Drive wheel centre for a small toy robot, 40,000 a year. Distances are outward from the gearmotor's faceplate.
- Shaft: 3 mm, 2.5 over its flat, ending at 9.3; the flat starts at 1.1. The motor's bush stands out to 0.6 and must not be rubbed.
- The robot's body wall reaches to 0.7; the wheel's outer face must be at 10.2.
- Tyre: rubber, 6.1 wide, bore 27.5 before stretching, to run on a seat 28.4 across. Inside it has a groove 0.7 deep, about 1.3 wide at the bottom, broken by three keys 2.9 wide.
- Torque up to 25 mN·m; 30 N radial when a child leans on the robot.
- Goes on by hand at the end of assembly, must not work loose, and must tolerate small differences between shafts.
- White, and light to look at.

A push fit on a D shaft has to absorb tolerance, so the material should give a little: ABS, injection moulded.

The bore is 0.03 under the shaft's size and carries three crush ribs, 0.1 high, which the shaft flattens to its own size. A slit 1 mm wide runs from the bore into one window, so the bore opens rather than cracks; it is wide enough for a sound blade of steel in the mould. A boss 6 across reaches 2.6 inward from the wheel to 1.1 from the faceplate. The bore's lead-in takes the first 0.8, so the bore bears fully on 7.4 of the flat's 8.2; the boss stays 0.5 clear of the bush.

The rim is 6.5 wide with about 3 of wall, joined to the boss by three spokes. Small pockets where the spokes meet the rim keep the plastic there from getting thick.

A ridge 0.7 high holds the tyre sideways, and three 3 mm gaps in it take the tyre's keys, so it cannot creep round. The mould parts on this ridge, where the tyre hides the line.

The model, in FreeCAD:

```python
"""Wheel hub. Its origin lies on the axle, in the middle of the rim's width; +z points outward, and the gearmotor's faceplate is at z = -6.95."""

import math
import FreeCAD as App
import Part
from FreeCAD import Vector

DRAFT, FINE_DRAFT = 1, 0.5  # walls; bosses and ribs
WALL = 2
LEAN, FINE_LEAN = (math.tan(math.radians(angle)) for angle in (DRAFT, FINE_DRAFT))
LEAD_IN = 0.3
WHEEL_WIDE = 6.5
HUB_D, HUB_WINDOW_R, SPOKE, HUB_BOSS, HUB_EDGE = 28.4, 11, 3.4, (6, 2.6), 0.4
HUB_GRIP, CRUSH_RIB = 0.03, (0.6, 0.1)  # the bore's interference, and the ribs in it that the shaft crushes (across, high)
HUB_SLIT = 1  # wide enough for a blade of steel
RIDGE = (1.6, 0.7)
RIDGE_GAP = 3
SHAFT_D = 3
SHAFT_FLAT = 2.5
AXLE = Vector(0, 0, 1)


def polar(r, angle, z=0):
    """The point at a radius and an angle in degrees."""
    return Vector(r * math.cos(math.radians(angle)), r * math.sin(math.radians(angle)), z)


def posts(places, d, root, tip):
    """Drafted round posts, d across at the tip."""
    wide = d / 2 + abs(tip - root) * FINE_LEAN
    low, high = (wide, d / 2) if tip > root else (d / 2, wide)
    return [Part.makeCone(low, high, abs(tip - root), Vector(p.x, p.y, min(root, tip))) for p in places]


def d_outline(less=0):
    """The section of an N20 output shaft: 3 mm, 2.5 over its flat."""
    r = (SHAFT_D - less) / 2
    y = SHAFT_D / 2 - SHAFT_FLAT + less / 2
    x = math.sqrt(r**2 - y**2)
    arc = Part.Arc(Vector(x, y, 0), Vector(0, r, 0), Vector(-x, y, 0)).toShape()
    flat = Part.LineSegment(Vector(-x, y, 0), Vector(x, y, 0)).toShape()
    return Part.Face(Part.Wire([arc, flat]))


def ridge(seat_d):
    """The ridge round a hub, in three lengths."""
    tip_r = seat_d / 2 + RIDGE[1]
    high = RIDGE[1] + 0.9
    root = (RIDGE[0] + 0.8) / 2
    tip = root - high / math.tan(math.radians(70))
    points = [Vector(tip_r - high, 0, -root), Vector(tip_r, 0, -tip), Vector(tip_r, 0, tip), Vector(tip_r - high, 0, root)]
    ring = Part.Face(Part.makePolygon(points + points[:1])).revolve(Vector(0, 0, 0), AXLE, 360)
    gap = Part.makeBox(2 * RIDGE_GAP, RIDGE_GAP, WHEEL_WIDE, Vector(HUB_D / 2 - RIDGE_GAP, -RIDGE_GAP / 2, -WHEEL_WIDE / 2))
    return ring.cut([gap.rotated(Vector(0, 0, 0), AXLE, angle) for angle in (90, 210, 330)])


def window_outline(z, less=0):
    """The window between the spokes at 30 and 150 degrees, drawn in by less all round."""
    half = (SPOKE - 0.2) / 2 + less
    rim_r = HUB_WINDOW_R + 0.1 - less
    hub_fillet, rim_fillet = 8 - less, 2 - less
    along, across = polar(1, 30), polar(1, 120)

    hub_centre = Vector(0, (half + hub_fillet) / math.sin(math.radians(60)), 0)
    rim_centre = along * math.sqrt((rim_r - rim_fillet)**2 - (half + rim_fillet)**2) + across * (half + rim_fillet)
    outward = Vector(rim_centre).normalize()

    a = hub_centre - across * hub_fillet
    b = rim_centre - across * rim_fillet
    c = rim_centre + (outward - across).normalize() * rim_fillet
    d = outward * rim_r
    right = [Vector(p.x, p.y, z) for p in (a, b, c, d)]
    left = [Vector(-p.x, p.y, z) for p in (a, b, c, d)]
    edges = [
        Part.Arc(left[0], Vector(0, hub_centre.y - hub_fillet, z), right[0]),
        Part.LineSegment(right[0], right[1]),
        Part.Arc(right[1], right[2], right[3]),
        Part.Arc(right[3], Vector(0, rim_r, z), left[3]),
        Part.Arc(left[3], left[2], left[1]),
        Part.LineSegment(left[1], left[0]),
    ]
    return Part.Wire([edge.toShape() for edge in edges])


def make_wheel_hub():
    inner, outer = -WHEEL_WIDE / 2, WHEEL_WIDE / 2
    end = inner - HUB_BOSS[1]
    window = Part.makeLoft([window_outline(inner), window_outline(outer, WHEEL_WIDE * LEAN)], True, True)
    hub = Part.makeCylinder(HUB_D / 2, WHEEL_WIDE, Vector(0, 0, inner))
    hub = hub.cut([window.rotated(Vector(0, 0, 0), AXLE, angle) for angle in (0, 120, 240)])
    hub = hub.makeFillet(HUB_EDGE, [e for e in hub.Edges if e.CenterOfMass.z > outer - 0.01])
    hub = hub.fuse(ridge(HUB_D)).removeSplitter()
    hub = hub.fuse(posts([Vector(0, 0, 0)], HUB_BOSS[0], inner, end)).removeSplitter()
    # Pockets that even the wall where the spokes meet the rim
    hub = hub.cut(posts([polar(HUB_WINDOW_R + 0.1, angle) for angle in (30, 150, 270)], 2, inner, outer - WALL))
    # Slit D bore for the N20 shaft, with a crush rib under each spoke
    deep = outer - end
    bore = d_outline(HUB_GRIP).translated(Vector(0, 0, end)).extrude(Vector(0, 0, deep))
    rib_r = CRUSH_RIB[0] / 2
    ribs = [polar(SHAFT_D / 2 - CRUSH_RIB[1] + rib_r, angle, end) for angle in (30, 150)]
    ribs.append(Vector(0, SHAFT_D / 2 - SHAFT_FLAT + CRUSH_RIB[1] - rib_r, end))
    bore = bore.cut([Part.makeCylinder(rib_r, deep, p) for p in ribs])
    slit = Part.makeBox(HUB_SLIT, SPOKE + 1, deep, Vector(-HUB_SLIT / 2, 0, end))
    hub = hub.cut(bore.fuse(slit).removeSplitter())
    lead_in = Part.makeCone(SHAFT_D / 2 + LEAD_IN, SHAFT_FLAT - SHAFT_D / 2, SHAFT_D - SHAFT_FLAT + LEAD_IN, Vector(0, 0, end))
    return hub.cut(lead_in).removeSplitter()


result = make_wheel_hub()
Part.show(result)
```
